Base plate of a racket-swinging drive. Datum: the spindle's axis and the plate's upper face; x forward, y sideways.

- Below hang two gearmotors of 0.86 kg, 25 mm from the axis on opposite sides, at −70° and 110° from x. Each has a 25 x 2 mm pilot and four M4 threads on a 32 mm circle. A motor must come out downward with its 20 mm pinion on.
- A gear case stands on top, with M4 threads at (24, 2), (24, 28), (−24, −2) and (−24, −28), and 3 mm dowels at (24, −18) and (−24, 18). Gears turn just above the face.
- The spindle's lower bearing, 10 x 19 x 5 mm, floats here and takes up to 730 N.
- Side frames, 70 mm apart inside and 4.76 mm thick, have lintels resting on the upper face to stop rocking. Their openings reach 35 mm forward.
- 15 a year.

Gear centres and bearing seats have to agree within hundredths, so the plate is milled from 6061, from two sides.

It is 10 mm thick. The bearing's 5 mm seat lies in the upper face, with a 16 mm bore and a 5 mm shoulder beneath. The seat has a sliding fit, since this bearing floats. From below, each motor's pilot sits in a recess 2.5 mm deep, and a 21 mm hole lets the 20 mm pinion through. Between that hole and the bearing's seat 5 mm of metal remains.

The gearhead screws go in from above. Their heads are sunk 4.5 mm, below the turning gears, which leaves 5.5 mm to clamp on.

At 92 mm wide, the plate passes both frames and stands 6 mm beyond them, so each lintel bears over its full thickness. It is 60 mm long, within the openings. Two reamed holes fit the dowels and line the bores up. The finish is black anodising.

CAD program (build123d, mm):

```python
"""Motor plate. Here z = 0 is its lower face; the upper face, the brief's datum, lies at z = 10."""

import math
from build123d import *

SWING_GEARHEAD = (42, 56, 25, 2, 32, 8, 30, 2)
MOTOR_PLATE = (60, 92, 10)
CASE_SCREWS = [(24, 2), (24, 28), (-24, -2), (-24, -28)]
CASE_DOWEL = (3, 10)
CASE_DOWELS = [(24, -18), (-24, 18)]
GEAR_MODULE = 1
PINION_TEETH = 18
GEAR_TEETH = 32
MOTOR_SPREAD, MOTOR_TURN = GEAR_MODULE * (PINION_TEETH + GEAR_TEETH) / 2, -70
SWING_MOTORS = [Rot(0, 0, MOTOR_TURN + turn) * Pos(MOTOR_SPREAD, 0) for turn in (0, 180)]
LOW_BEARING = (10, 19, 5, 12.9)
CLEAR = {3: 3.4, 4: 4.5, 5: 5.5, 6: 6.6}
SINK = {3: 6, 4: 7.5, 5: 9, 6: 11}
PRESS = 0.02
LEAD_IN = 0.5
EDGE_BREAK = 0.3
SLIDING_SEAT = 0.01
RIVET_HEAD = 0.5
REAMED = "reamed"
COUNTERSUNK = "countersunk"
DEBURRED = "deburred"
MOUTH_CHAMFERS = {COUNTERSUNK: RIVET_HEAD, DEBURRED: EDGE_BREAK}
DOWN = (Align.CENTER, Align.CENTER, Align.MAX)
Z = Vector(0, 0, 1)


def toward(at, way):
    """A place whose z points that way."""
    return Plane(origin=at, z_dir=way).location


def spot(place, *point):
    return (place * Pos(*point)).position


def circle_of(d, count=4, start=45):
    return [(d / 2 * math.cos(a), d / 2 * math.sin(a)) for a in (math.radians(start + 360 * k / count) for k in range(count))]


def drilled(holes):
    """The room of holes, each (mouth, way in, diameter, depth); a fifth entry says how it is finished."""
    rooms = []
    for at, way, d, depth, *kind in holes:
        mouth = Plane(origin=at, z_dir=way)
        rooms.append(Solid.make_cylinder(d / 2, depth, mouth))
        if kind and (edge := MOUTH_CHAMFERS.get(kind[0])):
            rooms[-1] += Solid.make_cone(d / 2 + edge, d / 2, edge, mouth)
    return rooms


def pilot_seat(head):
    """Diameter and depth of the recess that centres a gearhead."""
    return head[2] + 0.04, head[3] + 0.5


SWING_MOTOR_SPOTS = [tuple(motor.position)[:2] for motor in SWING_MOTORS]
SWING_MOTOR_SCREWS = [tuple(spot(motor, x, y))[:2] for motor in SWING_MOTORS for x, y in circle_of(SWING_GEARHEAD[4])]
MOTOR_SINK, SHAFT_WAY, LOW_SHOULDER = 4.5, 21, 16  # a motor comes out of the plate with its pinion on
LOW_SEAT = LOW_BEARING[1] + SLIDING_SEAT
PLATE_DOWEL_HOLES = [((x, y, MOTOR_PLATE[2]), -Z, CASE_DOWEL[0] + PRESS, MOTOR_PLATE[2], REAMED) for x, y in CASE_DOWELS]

top, (pilot, pilot_depth) = MOTOR_PLATE[2], pilot_seat(SWING_GEARHEAD)
with BuildPart() as plate:
    with BuildSketch():
        RectangleRounded(*MOTOR_PLATE[:2], 10)
    extrude(amount=top)
    with Locations((0, 0, top)):
        CounterBoreHole(LOW_SHOULDER / 2, LOW_SEAT / 2, LOW_BEARING[2])
        Cone(LOW_SEAT / 2, LOW_SEAT / 2 + LEAD_IN, LEAD_IN, align=DOWN, mode=Mode.SUBTRACT)
    with Locations([toward((x, y, 0), -Z) for x, y in SWING_MOTOR_SPOTS]):
        CounterBoreHole(SHAFT_WAY / 2, pilot / 2, pilot_depth)
    with Locations([(x, y, top) for x, y in SWING_MOTOR_SCREWS]):
        CounterBoreHole(CLEAR[4] / 2, SINK[4] / 2, MOTOR_SINK)
    with Locations([(x, y, top) for x, y in CASE_SCREWS]):
        Hole(CLEAR[4] / 2)
    add(drilled(PLATE_DOWEL_HOLES), mode=Mode.SUBTRACT)

result = plate.part
```
